Nurses set out medicine on this part, which rides in the open front compartment of a small ward robot and is lifted out by hand for washing. The free space is 250 mm wide, 104 mm high and 130 mm deep, but hoses that cross one rear corner leave 32 mm of height there; four stick-on rubber feet, 8 mm across and 2 mm high, go under it on a 180 x 40 mm pattern centred on it. It carries 1 kg, needs a flat inside of at least 180 x 50 mm, meets water and ward cleaners, and ten a year must not call for costly tooling.

Ten trays a year rule out an injection mould, and a tray this shallow draws well over a simple form. I vacuum-form it from 2 mm ABS, which thins to about 1.5 mm, and trim it at the rim.

The outside is 232 x 88 mm at the rim and 28 mm high. Each side leans in by 12 mm over that height, about 23 degrees, so the tray releases easily from its form and wipes clean. The floor keeps about 202 x 58 mm of flat inside, more than the medicine needs, and as much outside, which takes all four feet.

Corners and floor edges are rounded to 4 mm outside and 2.5 mm inside; sharp ones would thin the sheet and hold dirt. The rim is a plain cut edge, with no flange to trim twice.

The model, in FreeCAD:

```python
"""Tray."""

import math
import FreeCAD as App
import Part
from FreeCAD import Vector

TRAY_L, TRAY_W, TRAY_H, TRAY_T, TRAY_LEAN = 232, 88, 28, 2, 12
TRAY_WALL = 1.5  # the 2 mm sheet thins as it is drawn


def tray_body(wall, size=(TRAY_L, TRAY_W, TRAY_H), lean=TRAY_LEAN):
    """A tray's outside (0), or what lies so far inside it."""
    length, width, height = size
    side = wall * math.hypot(1, lean / height)
    profiles = []
    for z in (wall, height):
        inset = side + lean * (1 - z / height)
        x, y = length / 2 - inset, width / 2 - inset
        profiles.append(Part.makePolygon([
            Vector(-x, -y, z),
            Vector(x, -y, z),
            Vector(x, y, z),
            Vector(-x, y, z),
            Vector(-x, -y, z),
        ]))
    body = Part.makeLoft(profiles, True, True)
    edges = [e for e in body.Edges if e.CenterOfMass.z < height - 0.01]
    return body.makeFillet(2 * TRAY_T - wall, edges)


def make_tray(*shape):
    return tray_body(0, *shape).cut(tray_body(TRAY_WALL, *shape))


result = make_tray()
Part.show(result)
```
